A servo motor bolts to the back of a robot's forearm, and this pinion on its shaft drives one of three gears stacked on a common axis, 96 mm away.

Measure from the motor's flange face. The shaft is 22 mm in diameter from a shoulder at 14 mm to its end at 82, with a 6 × 6 key from 21 to 77 and an M8 thread in its end. The driven gear has 67 teeth of module 2, from 50.9 to 64.9 mm. The gear nearer the motor has a tip radius of 59 mm. The one beyond starts at 68.9 mm and has a tip radius of 74.

The motor must draw straight out with its pinion on, through a 70 mm hole. Torque is 8 N m rated and 20 at the peak, reversing, at up to 3,600 rpm in grease. 1,500 a year.

At 96 mm from a 67-tooth gear of module 2, the pinion has 29 teeth. Its tips are 62 mm across. They pass the nearer gear with 96 - 59 - 31 = 6 mm to spare, and go through the 70 mm hole.

The teeth are 15 mm wide, half a millimetre past the driven gear at each end, so small errors in position cost no contact. The peak tooth force is 20 / 0.029 = 690 N.

A 36 mm hub runs both ways from the teeth. It passes the farther gear with 4 mm to spare and leaves 4.2 mm of wall over the keyway. It starts at the shaft's shoulder and ends 1 mm past the shaft, so an end washer clamps the pinion and not the shaft.

The piece is turned, hobbed and case-hardened in 16MnCr5. The bore is then ground to 22.01 mm, which slides on for service.

CAD program (CadQuery, mm):

```python
"""J5 pinion. The motor's flange face is at z = 0, and its shaft points toward -z."""

import math
import cadquery as cq

LEAD_IN = 0.5
GASKET = 0.5  # gasket paper under the covers that hold grease
MOTOR_BACKLASH = 0.1  # taken off the wheel's teeth; a motor's mesh bears 0.27 of error in its centres, of which its spigot takes 0.05


def polar(r, angle):
    return r * math.cos(math.radians(angle)), r * math.sin(math.radians(angle))


def gap_angle(module, teeth, r, backlash):
    """Half the angle, in degrees, of the gap between two 20 degree involute teeth at the radius r."""
    pitch_r, involute = module * teeth / 2, lambda a: math.tan(a) - a
    base = pitch_r * math.cos(math.radians(20))
    return math.degrees((math.pi * module / 4 + backlash / 2) / pitch_r - involute(math.radians(20)) + involute(math.acos(min(base / r, 1))))


SHAFT = 22  # the keyed end
REACH = 82
KEY_WIDTH, KEY_HUB_DEPTH = 6, 2.8  # DIN 6885
SHOULDER = 14
PLATE = 25.4

REAR_MODULE = 2
CENTRE_WIDTH = 14
PINION_TEETH = 29
GEAR_Z = 25
HUB = 36

# It lies between the motor shaft's shoulder and an end washer.
end, top = -REACH - 1, -SHOULDER
low = -PLATE - GASKET - GEAR_Z - CENTRE_WIDTH - 0.5
high = -PLATE - GASKET - GEAR_Z + 0.5
hub_r, bore_r = HUB / 2, (SHAFT + 0.01) / 2
pitch_r = REAR_MODULE * PINION_TEETH / 2
tip_r = pitch_r + REAR_MODULE

# The turned blank, with chamfered corners
blank = (
    cq.Workplane("XZ")
    .polyline([
        (hub_r - LEAD_IN, end),
        (hub_r, end + LEAD_IN),
        (hub_r, low),
        (tip_r - LEAD_IN, low),
        (tip_r, low + LEAD_IN),
        (tip_r, high - LEAD_IN),
        (tip_r - LEAD_IN, high),
        (hub_r, high),
        (hub_r, top - LEAD_IN),
        (hub_r - LEAD_IN, top),
        (bore_r + LEAD_IN, top),
        (bore_r, top - LEAD_IN),
        (bore_r, end + LEAD_IN),
        (bore_r + LEAD_IN, end),
    ])
    .close()
    .revolve(360, (0, 0), (0, 1))
)

# The gap between two teeth
flank = [
    (r, gap_angle(REAR_MODULE, PINION_TEETH, r, MOTOR_BACKLASH))
    for r in (pitch_r - 0.55 * REAR_MODULE, pitch_r, pitch_r + 1.2 * REAR_MODULE)
]
(foot_r, foot_a), (mid_r, mid_a), (out_r, out_a) = flank
root_r, root_a = pitch_r - 1.1 * REAR_MODULE, 0.78 * foot_a

gap = (
    cq.Workplane("XY", origin=(0, 0, low))
    .moveTo(*polar(out_r, out_a))
    .threePointArc(polar(mid_r, mid_a), polar(foot_r, foot_a))
    .spline(
        [
            polar(root_r, root_a),
            (pitch_r - 1.25 * REAR_MODULE, 0),
            polar(root_r, -root_a),
            polar(foot_r, -foot_a),
        ],
        includeCurrent=True,
    )
    .threePointArc(polar(mid_r, -mid_a), polar(out_r, -out_a))
    .close()
    .extrude(high - low)
)

# Spur teeth, with a tooth on +x
wheel = blank
for k in range(PINION_TEETH):
    wheel = wheel.cut(gap.rotate((0, 0, 0), (0, 0, 1), (k + 0.5) * 360 / PINION_TEETH))

keyway = cq.Workplane("XY", origin=(0, 0, end)).box(
    SHAFT / 2 + KEY_HUB_DEPTH, KEY_WIDTH, top - end, centered=(False, True, False)
)

result = wheel.cut(keyway)
```
